A glass pane, 544 x 269 x 15 mm with 6 mm corners, has to be sealed to the sloping front of a vacuum chamber and must never touch metal. It lies centred over a recess of 546 x 271 mm with 8 mm corners, milled 1.5 mm deep round an opening of 526 x 249 mm. The clamped glass stops 4.75 mm above the recess floor. Vacuum then adds about 14.6 kN on the pane. The seal meets argon, water and 70% ethanol between 10 and 40 °C, and 200 are used a year.

The 4.75 mm gap sets the thickness. Flat rubber seals well at 10 to 25% squeeze, and a stock 6 mm sheet closed to 4.75 gives 21%. I choose nitrile, cut from sheet in one piece, so there is no joint to leak and no mould to pay for.

The outside is 545.5 x 270.5 with 8 mm corners, which drops into the recess with 0.25 mm to spare on each side and is centred by it. The hole is 527 x 250, set back 0.5 mm from the opening's straight edges so that the rubber does not start out in view. Glass and rubber overlap by 8.5 mm at the ends and 9.5 mm along the long sides, about 14,600 mm² in all. The vacuum load therefore adds at most 1 MPa to the clamping pressure.

The part in FreeCAD (millimetres):

```python
"""Window gasket: the seal under the pane. Z = 0 is its underside, on the recess floor."""

import FreeCAD as App
import Part
from FreeCAD import Vector

FRAME = (580, 305)
OPENING = (526, 249)
FLANGE_W = 16
POCKET = [v - 2 * FLANGE_W for v in FRAME]
SEAT = [v - 2 for v in POCKET]
SEAT_R = 8
PANE_R = 6
GASKET = [v - 0.5 for v in SEAT]
GASKET_HOLE = [v + 1 for v in OPENING]
GASKET_T = 6


def rounded_box(size, radius):
    """Box centred on the origin in x and y, with rounded upright edges."""
    length, width = size
    box = Part.makeBox(length, width, GASKET_T, Vector(-length / 2, -width / 2, 0))
    upright = [e for e in box.Edges if e.BoundBox.ZLength > GASKET_T / 2]
    return box.makeFillet(radius, upright)


gasket = rounded_box(GASKET, SEAT_R).cut(rounded_box(GASKET_HOLE, PANE_R))

result = gasket
Part.show(result)
```
